- Job: hinge pin for one side of a plastic lever handle that swings 66°. The handle must turn freely with the screw fully tight.
- Datum: the mouth of a brass M4 x 0.7 insert, 6 long and 5 in outside diameter, set in a plastic housing.
- The handle's arm starts 0.4 outboard of the datum. Its bore is 5.2, up to a seat at 2.9; from there a 7.0 counterbore runs to the arm's outer face at 5.7.
- Nothing may stand out of that face, which slides past a steel wall.
- Load: 115 N across the axis, at 1.7 from the datum.
- Fitted once with a hand driver, indoors; it must not work loose.
- Two per product, 100,000 a year.

A plain screw would clamp the arm, so this one has a shoulder that tightens against the insert instead. The shoulder is 5 in diameter and 3.2 long. The arm's seat is at 2.9, which leaves it 0.3 of end play, and the bore gives 0.2 on the diameter. The bearing pressure is 115 / (5 × 2.5) = 9 MPa, easy for plastic.

The head is 6.4 wide and 2 high. It ends at 5.2 from the insert, 0.5 below the arm's face. A slot 0.8 wide takes the driver.

Below the shoulder a neck of 3.1 diameter and 1 long lets the thread end cleanly, so the shoulder seats flat. It is the weakest section: even with no help from the shoulder, 115 × 2.7 / (π × 3.1³ / 32) = 106 MPa. Cold-headed C10C steel, zinc plated, is enough. The M4 thread fills the rest of the insert and is secured with thread locker, of a non-anaerobic kind that dries on the screw before it is fitted: the usual liquid anaerobic ones can crack the housing, which is PC-ABS.

The part in CadQuery (millimetres):

```python
"""Pivot screw. z = 0 is the underside of the head, 3.2 outboard of the insert's mouth; z points outward."""

import cadquery as cq

PIVOT_HEAD_D = 6.4
PIVOT_HEAD_HIGH = 2
PIVOT_D = 5
PIVOT_SHOULDER = 3.2
PIVOT_NECK = 1
PIVOT_NECK_D = 3.1
M4 = 4
PIVOT_INSERT_LONG = 6
HEAD_R = 0.4
DRIVER_SLOT = 0.8


def slotted_screw(head_d, head_high, shank):
    """Headed screw; shank is its outline below the head."""
    screw = (
        cq.Workplane("XZ")
        .polyline([(0, head_high), (0, shank[-1][1]), *shank[::-1], (head_d / 2, 0), (head_d / 2, head_high)])
        .close()
        .revolve(360, (0, 0, 0), (0, 1, 0))
        .faces(">Z")
        .edges()
        .fillet(HEAD_R)
    )
    slot = cq.Workplane("XY").box(2 * head_d, DRIVER_SLOT, head_high).translate((0, 0, head_high))
    return screw.cut(slot)


neck, start = PIVOT_NECK_D / 2, -PIVOT_SHOULDER - PIVOT_NECK

result = slotted_screw(PIVOT_HEAD_D, PIVOT_HEAD_HIGH, [(PIVOT_D / 2, 0), (PIVOT_D / 2, -PIVOT_SHOULDER), (neck, -PIVOT_SHOULDER), (neck, start),
                                                     (M4 / 2, start), (M4 / 2, -PIVOT_SHOULDER - PIVOT_INSERT_LONG)])
```
